A running wheel of a rail trolley has a metal hub pressed into an insulating body, and this part closes the hub's outer end and keeps the body from creeping off it. Taking the hub's end face as datum: the hub is 84 mm in diameter, with a mouth of 62.2 mm and three M4 threads, 10 mm deep, on a 76 mm circle. The body's boss surrounds it out to 94 mm and ends level with it. The axle's end lies 12 mm inside, and the wheel's outer face 14 mm outside, which nothing may pass. The body can push outward with 300 N. The wheel turns at up to 965 rpm in rain, dust and grit. Thirty-six a year.

The cap is a cover and a retaining washer in one, so a turned disc suits it. I use 6061-T6 aluminium, which needs no coating against the wet.

Its diameter is 88 mm: 2 mm beyond the hub all round, which is what holds the body. That ring has an area of 540 mm², so 300 N presses on the body with only 0.6 MPa.

A spigot of 62.1 mm goes 3 mm into the mouth. It centres the cap with 0.1 mm of play and makes a longer way in for dirt, and still clears the axle by 9 mm.

The plate is 4 mm thick, which takes the heads of three countersunk M4 screws. They end flush, so the cap stands 10 mm inside the wheel's outer face and has nothing to catch on.

The part in OpenSCAD (millimetres):

```openscad
// Hub cap.

$fn = 180;
eps = 0.01;

CLEAR_4 = 4.5;
CAP_D = 88;
CAP_SCREW_R = 38;
HUB_CAP_T = 4;
BEARING_OD = 62;
HUB_MOUTH_R = BEARING_OD / 2 + 0.1;

r = CAP_D / 2;
pilot = HUB_MOUTH_R - 0.05;


module ring(radius, count, start = 0) {
    for (k = [0 : count - 1])
        rotate([0, 0, start + 360 * k / count])
            translate([radius, 0, 0])
                children();
}

// A body of revolution about z from corners (radius, z).
module turned(profile) {
    rotate_extrude()
        polygon(profile);
}

// A plain hole down from the origin.
module hole(diameter, depth) {
    translate([0, 0, -depth - eps])
        cylinder(d = diameter, h = depth + 2 * eps);
}

module countersunk(size, clear, depth) {
    sink = 1.12 * size;
    hole(clear, depth);
    translate([0, 0, -sink])
        cylinder(r1 = 0, r2 = sink + eps, h = sink + eps);
}


difference() {
    turned([
        [0, -3],
        [pilot - 0.5, -3],
        [pilot, -2.5],
        [pilot, 0],
        [r, 0],
        [r, HUB_CAP_T - 0.5],
        [r - 0.5, HUB_CAP_T],
        [0, HUB_CAP_T]
    ]);
    translate([0, 0, HUB_CAP_T])
        ring(CAP_SCREW_R, 3)
            countersunk(4, CLEAR_4, HUB_CAP_T);
}
```
